A crucible hangs inside a coil of 1.7 mm tungsten wire at about 2,000 °C, in high vacuum. This wall stands round the coil, returns its heat and carries the crucible.

Heights are from the step that it stands on; angles are about the coil's axis.

- Stand: alumina spigot 32.6 mm across and 3 high, with a key 2.4 wide at 180° that reaches 18 mm from the axis.
- Coil: 27.7 mm outside. Its two legs leave horizontally toward 0°, 13 mm either side of the axis: the +13 leg at height 10, the −13 leg at 28. The coil is lowered in from above and must not touch.
- Top: a loose ring lies on the wall at height 34.2 and carries 85 g.
- A second wall of 37 mm bore surrounds this one and closes off its openings.
- Taken out by hand for cleaning.

Needed: 24 a year.

Next to a 2,000 °C wire, stainless steel would soften and evaporate. Tantalum melts near 3,000 °C and is ductile enough to roll cold, so the wall is 0.3 mm tantalum sheet, laser cut and rolled to a 33 mm bore. That clears the coil by 2.6 mm all round and slips over the spigot with 0.4 mm of play.

The rolled ends stay 10° apart. This 2.9 mm slit needs no weld, lets the wall expand, and fits over the 2.4 mm key, which fixes its angle.

The legs cross the wall at about ±52°. Each gets a slot 26° wide and open at the top, so the coil drops straight in. The slots start at heights 7.5 and 25.5, 1.65 mm below the wires, and leave at least 1.1 mm at their sides. What remains of the rim carries the 85 g easily.

The part in OpenSCAD (millimetres):

```openscad
// Source shield.

$fn = 180;

STAND_H = 33;
STAND_STEP = 3;
CRUCIBLE_RIM_Z = 66;
CRUCIBLE_WALL = 1.5;
LIP_Z = CRUCIBLE_RIM_Z - CRUCIBLE_WALL;
COIL_R = 13;
COIL_Z0 = 40;
COIL_Z1 = 58;
SHIELD_BORE = 33;
SHIELD_T = 0.3;
// degrees
SHIELD_GAP = 10;
SHIELD_SLOT = 26;
SHIELD_SLIT = 180;
eps = 1;

// Part of a tube about z, between two angles.
module sector(bore, outside, start, end, z0, z1) {
    rotate([0, 0, start])
        rotate_extrude(angle = end - start)
            translate([bore / 2, z0])
                square([(outside - bore) / 2, z1 - z0]);
}

// The coil's legs pass in slots, open upward.
module shield(top) {
    foot = STAND_H - STAND_STEP;
    leg = round(asin(2 * COIL_R / SHIELD_BORE));
    difference() {
        sector(SHIELD_BORE, SHIELD_BORE + 2 * SHIELD_T,
               SHIELD_SLIT + SHIELD_GAP / 2, SHIELD_SLIT + 360 - SHIELD_GAP / 2,
               0, top - foot);
        for (slot = [[leg, COIL_Z0], [-leg, COIL_Z1]])
            sector(SHIELD_BORE - 1, SHIELD_BORE + 2,
                   slot[0] - SHIELD_SLOT / 2, slot[0] + SHIELD_SLOT / 2,
                   slot[1] - foot - 2.5, top - foot + eps);
    }
}

shield(LIP_Z - SHIELD_T);
```
